Cover the cable sleeve on the lower arm of a welding robot against spatter and knocks, and carry a second cable on top.

Datum: the arm's flat face, midway between two M5 tapped holes at x ±35 mm; two more are 139 mm higher. The Ø32 sleeve runs upward at x -5, held by two clips at z -20 and +218. Each clip's loop spans x -23.5 to +13.5 and stands 37 mm high; its 2 mm foot reaches x +24.5. Below the lower clip the sleeve bends away toward +x and moves as the arm swings. Two push-on edge strips for 2 mm sheet, each 32 mm long, cover the guard's edges where the sleeve can touch them.

Over the guard, a Ø16 cable runs up the centre line. It sits in three clamps at z -83, +66 and +213, each with two M4 screws at x ±16. A cable may be pulled off the face with 100 N at any clamp. 300 needed yearly.

A hat of sheet steel gives a tunnel for the sleeve, a flat roof for the cable and feet for the screws in one piece. It is 2 mm DC01, laser cut, bent on the brake and powder coated.

- **Tunnel 48 mm wide and 42 mm high inside.** The clips' loops clear the wall by 0.5 mm and the roof by 5 mm.
- **Walls start 6 mm off the arm,** except at the four ears. The clips' feet reach past the wall's inside and pass under it.
- **Open side.** Up to z -24 the +x wall is left out, so that the sleeve can bend away. One edge strip goes on the roof's free edge, centred at z -58, the other on the lower end of the -x wall.
- **Clinch-nut holes, Ø5.4.** Two millimetres of sheet hold under three M4 threads, so the clamps get nuts. The lowest nut on the +x side needs about 7 mm to the roof's cut edge, or the edge bulges and the nut holds less. A straight edge at x +22 would leave it 6, so from its lower end up to z -75, 1 mm short of the edge strip, the roof reaches x +23.
- **Ears 18 mm wide.** A pull at the lowest clamp loads the lower pair with 100 x 222 / 139 = 160 N. With 80 N at 9 mm, an ear sees 60 MPa.

The part in build123d (millimetres):

```python
"""Harness guard. Here y runs up the arm and z off its face; the brief's z 0 is at y = 214."""

import math
from typing import NamedTuple
from build123d import *

CLEAR = {3: 3.4, 4: 4.5, 5: 5.5, 6: 6.6, 8: 9, 10: 11, 16: 18}
WAYS = {"+X": (1, 0, 0), "-X": (-1, 0, 0), "+Y": (0, 1, 0), "-Y": (0, -1, 0), "+Z": (0, 0, 1), "-Z": (0, 0, -1)}
STANDING = (Align.CENTER, Align.CENTER, Align.MIN)


def point(side, level, uv=(0, 0)):
    """The point at that level on the axis of side; uv are its other two coordinates, in x, y, z order."""
    k = "XYZ".index(side[1])
    return (*uv[:k], level, *uv[k:])


def at(side, level, uv=(0, 0)):
    """A place whose z looks toward side."""
    return Plane(point(side, level, uv), (0, 1, 0) if side[1] == "X" else (1, 0, 0), WAYS[side]).location


def polar(radius, angle, centre=(0, 0)):
    return centre[0] + radius * math.cos(math.radians(angle)), centre[1] + radius * math.sin(math.radians(angle))


def grid(us, vs):
    return [(u, v) for u in us for v in vs]


def oblong(u0, u1, v0, v1, r):
    """The corner circles of a rounded rectangle."""
    return [(u0 + r, v0 + r, r), (u1 - r, v0 + r, r), (u1 - r, v1 - r, r), (u0 + r, v1 - r, r)]


def tangents(circles, inset=0):
    """A cord laid anticlockwise round circles (u, v, r); a negative r is a hollow. For each circle: centre, r, and the angles at which the cord comes and goes."""
    angles = [math.degrees(math.atan2(b[1] - a[1], b[0] - a[0]) - math.acos((a[2] - b[2]) / math.dist(a[:2], b[:2]))) for a, b in zip(circles, [*circles[1:], circles[0]])]
    wraps = [(angles[k] - angles[k - 1]) % 360 if c[2] >= 0 else -((angles[k - 1] - angles[k]) % 360) for k, c in enumerate(circles)]
    return [(c[:2], c[2] - inset, angles[k - 1], angles[k - 1] + wraps[k]) for k, c in enumerate(circles)]


def outline(circles, inset=0):
    """The face inside that cord."""
    if len(circles) == 1:
        return Face(Wire.make_circle(circles[0][2] - inset, Plane((*circles[0][:2], 0))))
    arcs = [[polar(r, a, c) for a in (a0, (a0 + a1) / 2, a1)] for c, r, a0, a1 in tangents(circles, inset)]
    edges = []
    for arc, following in zip(arcs, [*arcs[1:], arcs[0]]):
        if math.dist(arc[0], arc[2]) > 1e-6:
            edges.append(Edge.make_three_point_arc(*arc))
        edges.append(Edge.make_line(arc[2], following[0]))
    return Face(Wire(edges))


def prism(circles, axis, start, end, inset=0):
    """An outline extruded along X, Y or Z."""
    side = {"X": "+X", "Y": "-Y", "Z": "+Z"}[axis]
    return Solid.extrude(outline(circles, inset).moved(at(side, start)), point(side, end - start))


def spun(profile):
    """A profile of (diameter, z) revolved about z."""
    return Solid.revolve(Face(Wire.make_polygon([(d / 2, 0, z) for d, z in profile])), 360, Axis.Z)


def steps(start, *rounds):
    """The profile of a row of (diameter, end) steps along z."""
    levels = [start, *(z for _, z in rounds)]
    return [p for (d, z), before in zip(rounds, levels) for p in ((d, before), (d, z))]


class Holes(NamedTuple):
    """Drilled, reamed or tapped holes in a face. sunk: (diameter, depth) of a counterbore. clear: metal above the face that goes too. pointed: it ends in the drill's cone."""
    name: str
    side: str
    level: float
    points: list
    d: float
    depth: float
    pitch: float = 0
    through: bool = False
    reamed: bool = False
    sunk: tuple = ()
    clear: float = 0
    pointed: bool = False

    def drilled(self):
        return self.depth + (0 if self.through else 3 * self.pitch)

    def solids(self):
        rounds = [*([self.sunk] if self.sunk else []), (self.d, self.depth)]
        if self.drilled() > self.depth:
            rounds.append((self.d - self.pitch, self.drilled()))
        hole = spun([(0, self.clear), *steps(self.clear, *((d, -depth) for d, depth in rounds)), (0, -self.drilled() - self.pointed * 0.18 * self.d)])
        return [hole.moved(at(self.side, self.level, p)) for p in self.points]

    def threads(self):
        inner = self.level - sum(WAYS[self.side]) * self.depth
        return [{"male": False, "d": self.d, "pitch": self.pitch, "from": point(self.side, self.level, p), "to": point(self.side, inner, p)} for p in self.points]


def machine(*cuts):
    """Takes flats, seats and holes out of the part that is being built."""
    for cut in cuts:
        add(cut.solids(), mode=Mode.SUBTRACT, clean=False)


GUARD_Z = (122, 436)
GUARD_EARS, GUARD_EAR_X = (214, 353), 35
GUARD_T = 2
SADDLE_HOLES = 16
GUARD_HALF, GUARD_HEIGHT, GUARD_SKIRT, GUARD_EAR = 26, 44, 6, (18, 43)  # ear: width, reach
GUARD_CLAMPS, GUARD_MOUTH = (131, 280, 427), 190  # up to the mouth's level the +x wall is left out for the sleeve
GUARD_TAB = (23, 139)  # the roof reaches this x up to this level, so that the lowest +x nut has 7 to the edge
CLINCH_NUT = (5.4, 0.9, 7.9, 2)  # M4: shank, its length, body, its height
GUARD_HOLES = Holes("clinch nuts", "+Z", GUARD_HEIGHT, grid((-SADDLE_HOLES, SADDLE_HOLES), GUARD_CLAMPS), CLINCH_NUT[0], GUARD_T + 1, through=True)


def hat_section(half, height, t, reach, top_r, start, end):
    """A hat of sheet across y: half its outside width, its outside height, how far its brims reach, and the inside radius at its top."""
    outer = [(-reach, 0, 0), (-half - t, 2 * t, 2 * t), (top_r + t - half, height - top_r - t, -top_r), (half - top_r - t, height - top_r - t, -top_r), (half + t, 2 * t, 2 * t), (reach, 0, 0), (reach, t, 0), (half + t, 2 * t, -t),
             (half - top_r - t, height - top_r - t, top_r + t), (top_r + t - half, height - top_r - t, top_r + t), (-half - t, 2 * t, -t), (-reach, t, 0)]
    return prism(outer, "Y", start, end)


with BuildPart() as guard:
    add(hat_section(GUARD_HALF, GUARD_HEIGHT, GUARD_T, GUARD_EAR[1], GUARD_T, *GUARD_Z))
    edges = [GUARD_Z[0], *(z + s * GUARD_EAR[0] / 2 for z in GUARD_EARS for s in (-1, 1)), GUARD_Z[1]]
    for start, end in zip(edges[::2], edges[1::2]):
        add(prism(oblong(-60, 60, start, end, 0), "Z", 0, GUARD_SKIRT), mode=Mode.SUBTRACT)
    add(prism(oblong(GUARD_HALF - 2 * GUARD_T, 60, GUARD_Z[0], GUARD_MOUTH, 0), "Z", 0, GUARD_HEIGHT), mode=Mode.SUBTRACT)
    add(prism(oblong(0, GUARD_TAB[0], GUARD_Z[0], GUARD_TAB[1], 0), "Z", GUARD_HEIGHT - GUARD_T, GUARD_HEIGHT))
    with Locations(*grid((-GUARD_EAR_X, GUARD_EAR_X), GUARD_EARS)):
        Cylinder(CLEAR[5] / 2, GUARD_T, align=STANDING, mode=Mode.SUBTRACT)
    machine(GUARD_HOLES)

result = guard.part
```
